We need the middle of a 150 W servo motor's body. It holds the stator, takes its torque and leads its heat to the front.

Datum: rear joint face and motor axis; angles are seen from the shaft end.
- Front joint face: at 45 mm.
- Rear bracket and front flange: each centres in the frame by a spigot 35.98 mm across and 1.5 mm long.
- Stator: steel, 36.06 mm across, 35 mm long, its front end at 40.5 mm. Its key is 2 mm wide and reaches a radius of 18.7 mm at 135°. The winding beyond it needs 34 mm clear.
- Two M3 bolts pass through at 22 mm radius, 135° and 315°.
- Two M4 screws with 7 mm heads, and their key, run alongside at 23 mm radius, 45° and 225°.

The motor has a space 42 mm square. Peak torque is 1.43 N m, and the stator must stay tight to 120 °C. The outside is IP55. We build 30,000 a year.

Bolt holes, keyway and screw hollows all run the full length, so one extruded section of 6061-T6 gives them. Only the bore and the ends are then turned.

The outside is 40 mm square. Hollows of 3.6 mm radius clear the M4 heads by 0.1 mm and leave 1.4 mm of wall; the flats have 2 mm. Between the keyway and its bolt hole there is 1.3 mm. The thinnest wall, 0.9 mm, is at the hollows, where the chamfer of the rear mouth cuts in.

The bore is 36 mm from the rear up to 40.5 mm, where a 35 mm collar stops the stator with a step of 0.5 mm. Beyond the collar it opens to 36 mm again for the flange's spigot.

The stator is 0.06 mm larger than its seat. Aluminium outgrows steel by 0.42 µm per kelvin on 36 mm, so the nominal grip lasts for 0.06/0.00042 = 143 K of warming, which leaves room for tolerances at 120 °C. The keyway, 2.3 mm wide, sets the stator's angle.

CAD program (build123d, mm):

```python
"""Frame."""

from math import cos, radians, sin
from build123d import *

SQUARE, CORNER_R = 40, 3.5
FLUTE_R, FLUTE_EDGE_R = 3.6, 1.2  # room for the head of an M4 cap screw, and for its key
MOUNT_PCD = 46
MOUNT_ANGLES = (45, 225)
FRAME_L = 45
BRACKET_L = 8
REAR_L = 32
Z_BRACKET = REAR_L
Z_FRAME = Z_BRACKET + BRACKET_L
LEAD_IN = 0.3
BOLT_PCD = 44
BOLT_ANGLES = (135, 315)
BOLT_HOLE = 3.4
SHEET_T = 0.35
SHEETS = 100
Z_STACK = 45.5
STACK_L = SHEETS * SHEET_T
STATOR_D = 36
STOP_D, STOP_L, STATOR_LEAD = 35, 2.7, 0.5  # the collar in the frame that the stack stops on
KEY_ANGLE = 135
KEYWAY_W = 2.3
KEYWAY_H = 1


def polar(r, angle):
    return r * cos(radians(angle)), r * sin(radians(angle))


MOUNT_HOLES = [polar(MOUNT_PCD / 2, a) for a in MOUNT_ANGLES]
BOLTS = [polar(BOLT_PCD / 2, a) for a in BOLT_ANGLES]


def half_section(*points):
    """A (radius, z) outline to revolve about z."""
    with BuildSketch(Plane.XZ) as s:
        Polygon(*points, align=None)
    return s.sketch


def body_outline(z, grow=0.0):
    """The square with two round and two fluted corners, grown all round."""
    half, reach = SQUARE / 2 + grow, 10
    with BuildSketch() as s:
        RectangleRounded(2 * half, 2 * half, CORNER_R + grow)
        with Locations(*[(x * (1 + reach / abs(x)), y * (1 + reach / abs(y))) for x, y in MOUNT_HOLES]):
            RectangleRounded(2 * (reach + FLUTE_R - grow), 2 * (reach + FLUTE_R - grow), FLUTE_R - grow, mode=Mode.SUBTRACT)
        edges = [v for v in s.vertices() if v.X * v.Y > 0 and max(abs(v.X), abs(v.Y)) > half - 0.01]
        fillet(edges, max(FLUTE_EDGE_R + grow, 0.5))
    return s.sketch.moved(Location((0, 0, z)))


def frame_section(bore):
    with BuildSketch() as s:
        add(body_outline(0))
        Circle(bore / 2, mode=Mode.SUBTRACT)
        with Locations(*BOLTS):
            Circle(BOLT_HOLE / 2, mode=Mode.SUBTRACT)
        with Locations(Rot(0, 0, KEY_ANGLE)):  # clocks the stator
            RectangleRounded(STATOR_D / 2 + KEYWAY_H, KEYWAY_W, 0.4, align=(Align.MIN, Align.CENTER), mode=Mode.SUBTRACT)
    return s.sketch


def frame_bore():
    """(radius, z) of the stator's seat and its stop, from the rear; and of the seat of the flange's spigot, from the front."""
    r, stop = STATOR_D / 2, Z_STACK + STACK_L - Z_FRAME
    seat = [(r + STATOR_LEAD, 0), (r, STATOR_LEAD), (r, stop), (STOP_D / 2, stop), (STOP_D / 2, stop + STOP_L)]
    return seat, [(r + LEAD_IN, FRAME_L), (r, FRAME_L - LEAD_IN), (r, stop + STOP_L)]


seat, register = frame_bore()
with BuildPart() as p:
    extrude(frame_section(STOP_D), FRAME_L)
    revolve(half_section((0, 0), *seat, *register[::-1], (0, FRAME_L)), Axis.Z, mode=Mode.SUBTRACT)

result = p.part
```
